Behind the pots of a cooking cabinet, a hollow console draws off steam. This part encloses the way from an intake in the console's shelf to a fan on its rear wall. Datum: the rear wall's front face, the middle of the cabinet and the worktop's top.

- The shelf's underside is 184.5 mm up. Its intake hole, 52 mm across, is centred 85 mm forward.
- The fan's pocket is 97 mm wide and stands 27 mm forward of the wall; the fan's top is 115 mm up.
- The fan's lead must enter above the fan, from the right, 55 mm forward, through a sleeve that needs a 14 mm hole.
- A cable sleeve 14.4 mm across stands in the worktop 88 mm to the right and 55 mm forward. Lid motors begin 142 mm forward.
- A separate sump floor closes the bottom.
- Greasy steam and condensate; wiped by hand. 50 a year.

Three sides are enough, because the console's rear wall makes the fourth. The duct is one strip of 1 mm stainless 304 with two bends, cut by laser and folded. Steam and grease rule out bare mild steel, and 50 a year pay for no tool.

It is 150 mm wide outside, which clears the fan's pocket by over 25 mm a side and the cable sleeve in the worktop by 5.8 mm. At 120 mm deep it takes in the whole intake hole, whose front edge lies 111 mm forward, and stays 22 mm short of the lid motors. The inside, 148 × 119 mm, is far larger than the intake, so the duct doesn't throttle the flow.

The rear edges are plain, for welding to the wall. The only hole, 14 mm across, is in the right side 139 mm up. That is 24 mm above the fan, so the lead reaches it from above.

CAD program (build123d, mm):

```python
"""Extractor duct.

The rear wall's front face lies at y = -45, and forward is negative y; the solid stands on the worktop's top, z = 0.
DECK, SHELF and the second number of FAN_LEAD are heights above the room's floor.
"""

from build123d import *

DECK = 895
SHELF = 1077
SKIN = 1.5
GLASS = 4
HEADER_Y = -45
WORKTOP = DECK - GLASS - SKIN
DUCT_HALF = 75
DUCT_FRONT = -165
FAN_LEAD = (-100, 1030)
GROMMET_D = 14
LEFT = (-1, 0, 0)
RIGHT = (1, 0, 0)
BACK = (0, 1, 0)
UP = (0, 0, 1)
CUT = Mode.SUBTRACT
ON = (Align.CENTER, Align.CENTER, Align.MIN)


def spot(at, z=UP, x=None):
    """The place whose z axis (and x axis) point as given."""
    return Plane(at, x_dir=x or (RIGHT if z[0] == 0 else BACK), z_dir=z).location


def plan(z):
    return Plane.XY.offset(z)  # drawn in x and y, built upward


def outline(points, plane=Plane.XY):
    """A face through the points; a third number rounds that corner."""
    with BuildSketch(plane) as sketch:
        Polygon(*[p[:2] for p in points], align=None)
        for u, v, radius in (p for p in points if len(p) == 3):
            fillet(sketch.vertices().sort_by_distance((u, v, 0))[0], radius)
    return sketch.sketch


def strip(line, t, radius):
    """Outline of a sheet t thick that lies left of a line, with this radius inside each bend."""
    ways = [(Vector(b) - Vector(a)).normalized() for a, b in zip(line, line[1:])]
    near, far = [], []
    for point, a, b in zip(line, ways[:1] + ways, ways + ways[-1:]):
        across = Vector(point) + Vector(-a.Y - b.Y, a.X + b.X) * (t / (1 + a.dot(b)))
        turn = a.cross(b).Z
        radii = [(), ()] if abs(turn) < 1e-9 else [(radius + t,), (radius,)][::1 if turn > 0 else -1]
        near.append((*point, *radii[0]))
        far.append((across.X, across.Y, *radii[1]))
    return near + far[::-1]


def slab(plane, points, thick, mode=Mode.ADD, taper=0):
    face = outline(points, plane).face()
    extrude(face if face.normal_at().dot(plane.z_dir) * thick > 0 else -face, abs(thick), taper=taper, mode=mode)


def rods(points, way, d, length, mode=Mode.ADD):
    with Locations(*[spot(p, way) for p in points]):
        Cylinder(d / 2, length, align=ON, mode=mode)


def holes(points, way, d, depth):
    rods(points, way, d, depth, CUT)


SHELF_UNDER = SHELF - SKIN

with BuildPart() as duct:
    slab(plan(0), strip([(-DUCT_HALF, HEADER_Y), (-DUCT_HALF, DUCT_FRONT), (DUCT_HALF, DUCT_FRONT), (DUCT_HALF, HEADER_Y)], 1, 1),
         SHELF_UNDER - WORKTOP - SKIN)
    holes([(DUCT_HALF, FAN_LEAD[0], FAN_LEAD[1] - WORKTOP - SKIN)], LEFT, GROMMET_D, 1)

result = duct.part
```
